Carries one side of a drop-down oven door. Datum: pivot axis, door shut; y back, z up.
- Pivot: M6 bolt with a bush. Swing: 90°.
- Link pin, M6, at y 42, z 42; a spring pulls there with up to 88 N. The link also stops the open door at 90°, where the worst load adds a pull of 100 N × 283 / 42 = 674 N.
- Door skin on the outer face: M6 at y 0, z 84, 144 and 204. Door liner on the inner face: M5 at y 0, z 114 and 234.
- An 8 mm rubber buffer stops the shut door; its face is at y 7, z 267.
- The oven's front frame is at y 11. The part passes through a slot there, from z −13 to 74.
- The skin's front wall is at y −13.
- Worst load: 100 N on one corner of the open door, 283 mm from the pivot, all on this side.
- Warm, damp air. Two per oven, alike: 3,000 a year.

Skin and liner clamp this arm from both sides, so it is one flat plate that serves left and right. It is 6 mm S355, laser-cut, then tapped and zinc-plated. Six millimetres give the M6 threads a full diameter of grip.

The long limb has to lie between the skin's front wall and the frame. It runs from y −9 to y 7, 16 mm deep, and its back edge meets the buffer. The open door loads it most at the lowest skin screw: 100 N × 199 mm over 219 mm³ gives 91 MPa, about a quarter of the yield stress.

Where the limb meets the tail, the inner corner has a 12 mm radius, because a sharp corner there would multiply the stress each time the door drops onto its stop.

The tail reaches back through the slot to the link pin. Its rounded corners stay within 69 mm of the pivot, so it clears the slot's top edge, 74 mm up, as it swings through.

CAD program (CadQuery, mm):

```python
"""Hinge arm, door shut. y 0 is the front frame's face and z 0 the floor, so the pivot is at y -11, z 188."""

import cadquery as cq

PLATE = 6
DOOR_BACK = -2
DOOR_HOLES = (272, 332, 392)
PIVOT_Y, PIVOT_Z, CRANK, EYE, ARM_ROOT = -11, 188, 42, 9, 12
TAIL_Y, TAIL_Z = PIVOT_Y + CRANK, PIVOT_Z + CRANK
ARM_BACK = DOOR_BACK - 2
LINER_HOLES = (302, 422)
BUFFER_Z = 455

ARM_TAPS = [(PIVOT_Y, PIVOT_Z), (TAIL_Y, TAIL_Z)] + [(PIVOT_Y, z) for z in DOOR_HOLES]
LINER_TAPS = [(PIVOT_Y, z) for z in LINER_HOLES]

front, low, top = PIVOT_Y - EYE, PIVOT_Z - EYE, BUFFER_Z + 7
corners = [
    (front, low),
    (PIVOT_Y + 4, low),
    (TAIL_Y + 13, TAIL_Z),
    (TAIL_Y - 16, TAIL_Z + 22),
    (ARM_BACK, TAIL_Z + 26),
    (ARM_BACK, top),
    (front, top),
]
radii = [EYE - 1, 5, EYE, 20, ARM_ROOT, 2, 3]

arm = cq.Workplane("YZ").polyline(corners).close().extrude(PLATE / 2, both=True)
for (y, z), radius in zip(corners, radii):
    arm = arm.edges("|X").edges(cq.selectors.NearestToPointSelector((0, y, z))).fillet(radius)

for d, taps in ((6, ARM_TAPS), (5, LINER_TAPS)):
    arm = arm.cut(cq.Workplane("YZ").pushPoints(taps).circle(d / 2).extrude(PLATE, both=True))

result = arm
```
